A humanoid's forearms and neck turn on small gear motors whose shafts should carry torque only, so a housing is needed that joins the motor to a link and holds the bearing of the driven hub; it sees 4.5 N m of torque and about 5 N m of bending. From the motor's face as datum, the motor (32 mm across, 14 mm pilot, four M3 threads on a 22 mm circle) lies below in a 33 mm opening of the link, which has four M3 threads on a 45 mm circle at 30°, 150°, 210° and 330°; above, the hub runs in a 20 × 32 × 10 double-row bearing whose upper face is at 21 mm, and has a set screw at 8.5 mm that must be reached with a key at 0°. Cables run past at 90° and 270°, where nothing may stand more than 20 mm from the axis; four a year, for dry rooms.

Pilot, bearing seat and flange must share one axis, so I turn the housing from 6061 bar. The loads are small, and a 3 mm wall round the bearing is enough.

The bearing sits in a 31.98 mm bore, pressed, against a shoulder at 11 mm. Below it the bore narrows to 29 mm, which leaves room for the hub. The floor is 3 mm thick with a 14 mm hole for the motor's pilot, and the motor is screwed on from inside before the hub goes in.

The flange is 52 mm across and 4 thick. Its cap screws, with 5.5 mm heads on the 45 mm circle, just clear the 38 mm body. Two flats, 39 mm apart, cut the flange back where the cables pass; the four screws lie between them. A 4 mm hole through the wall at 8.5 mm lets the key reach the hub's set screw.

CAD program (CadQuery, mm):

```python
"""Swivel housing."""

import math
import cadquery as cq

PRESS = 0.02
LEAD = 0.5
CLEAR = {1.6: 1.8, 2: 2.4, 2.5: 2.9, 3: 3.4, 4: 4.5, 5: 5.5, 6: 6.6}
BALL_BEARING = {685: (5, 11, 5, 6.9), 688: (8, 16, 5, 10.6), 3804: (20, 32, 10, 23.8), 6902: (15, 28, 7, 19.2)}  # bore, outside, width, inner ring


class M20:
    pilot = 14
    pcd = 22
    n = 4


class SWIVEL:
    flange_d = 52
    flange_t = 4
    pcd = 45
    od = 38
    floor = 3
    bore = 29
    top = 21
    set_screw_z = 8.5


def polar(radius, angle):
    return radius * math.cos(math.radians(angle)), radius * math.sin(math.radians(angle))


def swivel_spots():
    return [polar(SWIVEL.pcd / 2, a) for a in (30, 150, 210, 330)]


s, bearing = SWIVEL, BALL_BEARING[3804][1] - PRESS

housing = (
    cq.Workplane("XY")
    .circle(s.flange_d / 2)
    .extrude(s.flange_t)
    .edges("%CIRCLE")
    .chamfer(LEAD)
    .union(cq.Workplane("XY").circle(s.od / 2).extrude(s.top))
    .faces(">Z")
    .workplane()
    .cboreHole(s.bore, bearing, BALL_BEARING[3804][2], depth=s.top - s.floor)
    .faces(">Z")
    .edges()
    .chamfer(LEAD)
    .faces("<Z")
    .workplane()
    .hole(M20.pilot)
    .faces("<Z")
    .edges(cq.selectors.RadiusNthSelector(0))
    .chamfer(LEAD)
)

# cables pass these flats
housing = housing.intersect(
    cq.Workplane("XY").box(2 * s.flange_d, s.od + 1, s.top, centered=(True, True, False))
)

housing = (
    housing
    .cut(cq.Workplane("XY").pushPoints(swivel_spots()).circle(CLEAR[3] / 2).extrude(s.flange_t))
    .cut(cq.Workplane("XY").polarArray(M20.pcd / 2, 45, 360, M20.n).circle(CLEAR[3] / 2).extrude(s.floor))
    # the key reaches the hub's set screw through this hole
    .cut(cq.Workplane("YZ", origin=(s.od / 2, 0, s.set_screw_z)).circle(4 / 2).extrude(-6))
)

result = housing
```
